This part joins a robot's forearm to the reducer that rolls it. Datum: the forearm's joint face, z toward the reducer.

- Forearm: bore 168 mm, 8 deep; twelve M6 on 188; a 6 mm dowel at radius 94, on the side away from the grease outlet.
- Reducer output: face at z = 68, pilot 97, eight M6 on 72, grease outlet at radius 40, and opposite it a 6 mm dowel at radius 36. Its case is 147 across, and the elbow's face lies at z = 93.
- Cable tube on the axis: pilot 34, flange 56 on the forearm's side, three M4 on 46.
- A cover fits over it: stay within radius 102.5 up to z = 14, 101 up to z = 20, and 82 beyond, screw heads included. Two M4 hold it, on opposite sides at z = 61.
- A gauge that sets the roll's zero takes a 4 mm reamed hole at z = 85, in line with the dowels.
- Torque 216 N m peak; tilt 270 N m static, 1,372 N m in an emergency stop.
- Output screws must be reachable with the reducer already on the robot.
- Grease must not reach the cables. 400 a year.

The output screws decide the shape: a bell with its open mouth toward the forearm. The hub goes on first, and all eight M6 are driven straight in before the forearm closes the mouth.

It is turned all over from a cast A356-T6 blank, since both pilots must run true. The 14 mm web takes the output on a 97 mm recess. In an emergency stop the worst screw sees 4 × 1,372 / (8 × 0.072) = 9.5 kN, just within the 10 kN to which an M6 is drawn on aluminium.

The wall widens from 140 mm inside at the web to 152 at the mouth. A spigot 6 mm long centres the forearm, and a 14 mm flange takes its twelve screws.

Behind the web a skirt reaches to z = 91, 2 mm short of the elbow, and shields the reducer with 2.5 mm of clearance. A shallow face recess takes an O-ring round the cable bore, and a drilled way leads old grease to a plug in the web's rim.

The model, in FreeCAD:

```python
"""Forearm hub."""

import math
import FreeCAD as App
import Part
from FreeCAD import Vector

FORE = 840
LEAD = 0.8
SLIP = 0.02
POINT, JIG_POINT = (0.5 / math.tan(math.radians(angle / 2)) for angle in (140, 118))  # the points of the mill's drills and of the jig's, in diameters
PITCH = {3: 0.5, 4: 0.7, 5: 0.8, 6: 1, 8: 1.25, 10: 1.5, 12: 1.75, 16: 2}
TAP_DRILL = {3: 2.5, 4: 3.3, 5: 4.2, 6: 5, 8: 6.8, 10: 8.5, 12: 10.2}
CLEAR = {3: 3.4, 4: 4.5, 5: 5.5, 6: 6.6, 8: 9, 10: 11, 12: 13.5, 16: 18}
X, Y, Z = Vector(1, 0, 0), Vector(0, 1, 0), Vector(0, 0, 1)


def polar(r, angle):
    return r * math.cos(math.radians(angle)), r * math.sin(math.radians(angle))


def circle(pcd, count, start=0, z=0):
    return [Vector(*polar(pcd / 2, start + 360 * k / count), z) for k in range(count)]


SEAL_DEPTH = 1.5
R4_OD, R4_OUT = 147, (97, 25)  # the J4 reducer; its output: diameter, z of its end
FACE_RING = 62  # outer diameter of the O-ring on the output's face, inside its screws and dowel
NECK_X = -185
TUBE4_D = 30
BULB_R = 105
JOINT_X = 562
SPIGOT_D = 168
SPIGOT_L = 6
HUB_SKIRT, HUB_WEB = 82, 14  # the web
NECK_T = 2.5
HUB_X = FORE + NECK_X - R4_OUT[1]  # the J4 output's face, seen from the wrist
HUB_L = HUB_X - JOINT_X
HUB_GRIP = 14
DOWEL_D, DOWEL_L, DOWEL_PLAY = 6, 20, 0.5  # play toward each end of a slot
GAUGE_PIN = 4
DRAIN_R, DRAIN_D = 40, 6  # through the output


def corners(points):
    """For each corner (x, y), (x, y, radius) or (x, y, -chamfer) of an outline: where it starts, its middle if it is an arc, and where it ends."""
    out = []
    for k, (x, y, *size) in enumerate(points):
        at, size = Vector(x, 0, y), size[0] if size else 0
        before, after = points[k - 1], points[(k + 1) % len(points)]
        u = (Vector(before[0], 0, before[1]) - at).normalize()
        v = (Vector(after[0], 0, after[1]) - at).normalize()
        half = u.getAngle(v) / 2
        back = size / math.tan(half) if size > 0 else -size
        middle = at + (u + v).normalize() * (size / math.sin(half) - size) if size > 0 else None
        out.append((at + u * back, middle, at + v * back))
    return out


def wire(runs):
    """Joins corners with straight lines."""
    edges = []
    for (start, middle, end), (following, _, _) in zip(runs, runs[1:] + runs[:1]):
        if (end - start).Length > 1e-5:
            edges.append(Part.Arc(start, middle, end).toShape() if middle is not None else Part.makeLine(start, end))
        if (following - end).Length > 1e-5:
            edges.append(Part.makeLine(end, following))
    return Part.Wire(edges)


def turn(profile):
    """Revolves an outline of (radius, height) about the Z axis."""
    return Part.Face(wire(corners(profile))).revolve(Vector(0, 0, 0), Z, 360)


def drill(at, way, d, depth, kind="plain", through=False, pitch=0, run_on=0, point=POINT, seam=0):
    """The tool for a hole in a face that looks along way. depth: at full diameter; kind: plain, tapped or reamed; pitch: of a fine thread; run_on: the tap drill goes so deep, as a grease way; seam: the angle about the hole's axis at which its round faces close."""
    r = d / 2
    profile = [(0, 1), (r, 1)]
    if through:
        profile += [(r, -depth - 1), (0, -depth - 1)]
    elif kind == "tapped":
        core = d - pitch if pitch else TAP_DRILL[d]
        drilled = run_on or depth + 2 * (pitch or PITCH[d])
        profile += [(r, -depth), (core / 2, -depth), (core / 2, -drilled), (0, -drilled - point * core)]
    elif kind == "reamed":
        profile += [(r, -depth), (r - 0.1, -depth), (r - 0.1, -depth - 1), (0, -depth - 1 - point * (d - 0.2))]
    else:
        profile += [(r, -depth), (0, -depth - point * d)]
    tool = turn(profile)
    tool.Placement = App.Placement(at, App.Rotation(Z, way) * App.Rotation(Z, seam))
    return tool


HUB_R = BULB_R - NECK_T - 0.2
HUB_PROFILE = [
    (SPIGOT_D / 2 - 8, -SPIGOT_L, -1),
    (SPIGOT_D / 2 - 0.09, -SPIGOT_L, -LEAD),
    (SPIGOT_D / 2 - 0.09, 0),
    (HUB_R, 0, -0.5),
    (HUB_R, HUB_GRIP, -0.5),
    (HUB_SKIRT, HUB_GRIP, 4),
    (HUB_SKIRT, HUB_L + 23, -1),
    (R4_OD / 2 + 2.5, HUB_L + 23, -0.5),
    (R4_OD / 2 + 2.5, HUB_L + 3, 1),
    (R4_OUT[0] / 2, HUB_L + 3, -LEAD),
    (R4_OUT[0] / 2, HUB_L),
    (FACE_RING / 2, HUB_L, -0.3),
    (FACE_RING / 2, HUB_L - SEAL_DEPTH),
    (TUBE4_D / 2 + 2, HUB_L - SEAL_DEPTH, -0.5),
    (TUBE4_D / 2 + 2, HUB_L - HUB_WEB, -LEAD),
    (SPIGOT_D / 2 - 14, HUB_L - HUB_WEB, 8),
]
WEB_Z = HUB_L - HUB_WEB
PORT_Z = HUB_L - HUB_WEB / 2

# screws of the joint, of the J4 output and of the tube
HUB_HOLES = [drill(p, Z, CLEAR[6], HUB_GRIP, through=True) for p in circle(188, 12, 15, HUB_GRIP)]
HUB_HOLES += [drill(p, -Z, CLEAR[6], HUB_WEB, through=True) for p in circle(72, 8, 22.5, WEB_Z)]
HUB_HOLES += [drill(p, -Z, 4, math.ceil(10 - 4 + 1.6 * PITCH[4]), "tapped") for p in circle(46, 3, -30, WEB_Z)]
HUB_HOLES.append(drill(Vector(0, 94, 0), -Z, DOWEL_D, DOWEL_L / 2 + 1, "reamed"))

# screws of the neck cover
NECK_TAPS = [drill(way * HUB_SKIRT + Z * PORT_Z, way, 4, math.ceil(10 - NECK_T + 1.6 * PITCH[4]), "tapped") for way in (X, -X)]

# The hub takes its output's dowel in a slot along the radius: the pilot centres it, and the dowel sets only its angle.
half = DOWEL_D / 2 + SLIP
y0, y1 = 36 - DOWEL_PLAY, 36 + DOWEL_PLAY
slot = Part.Wire([
    Part.makeLine(Vector(half, y0, WEB_Z), Vector(half, y1, WEB_Z)),
    Part.Arc(Vector(half, y1, WEB_Z), Vector(0, y1 + half, WEB_Z), Vector(-half, y1, WEB_Z)).toShape(),
    Part.makeLine(Vector(-half, y1, WEB_Z), Vector(-half, y0, WEB_Z)),
    Part.Arc(Vector(-half, y0, WEB_Z), Vector(0, y0 - half, WEB_Z), Vector(half, y0, WEB_Z)).toShape(),
])
HUB_DOWEL = Part.Face(slot).extrude(Z * HUB_WEB)

HUB_ZERO = drill(Vector(0, HUB_SKIRT, HUB_L + 17), Y, GAUGE_PIN, HUB_SKIRT - R4_OD / 2 - 2.5, through=True)

HUB_PLUG = Vector(0, -HUB_SKIRT, PORT_Z)  # under the neck cover
HUB_DRAIN = [
    drill(HUB_PLUG, -Y, 10, 9, "tapped", pitch=1, run_on=11, point=JIG_POINT, seam=90),  # a grease port, M10 x 1
    drill(HUB_PLUG, -Y, 5, HUB_SKIRT - DRAIN_R, point=JIG_POINT, seam=90),
    drill(Vector(0, -DRAIN_R, HUB_L), Z, DRAIN_D, HUB_WEB / 2 + 1, point=JIG_POINT, seam=90),
]

hub = turn(HUB_PROFILE)
hub = hub.cut(HUB_HOLES + NECK_TAPS + [HUB_ZERO])
hub = hub.cut(HUB_DOWEL)
for way in HUB_DRAIN:
    hub = hub.cut(way)

result = hub.removeSplitter()
Part.show(result)
```
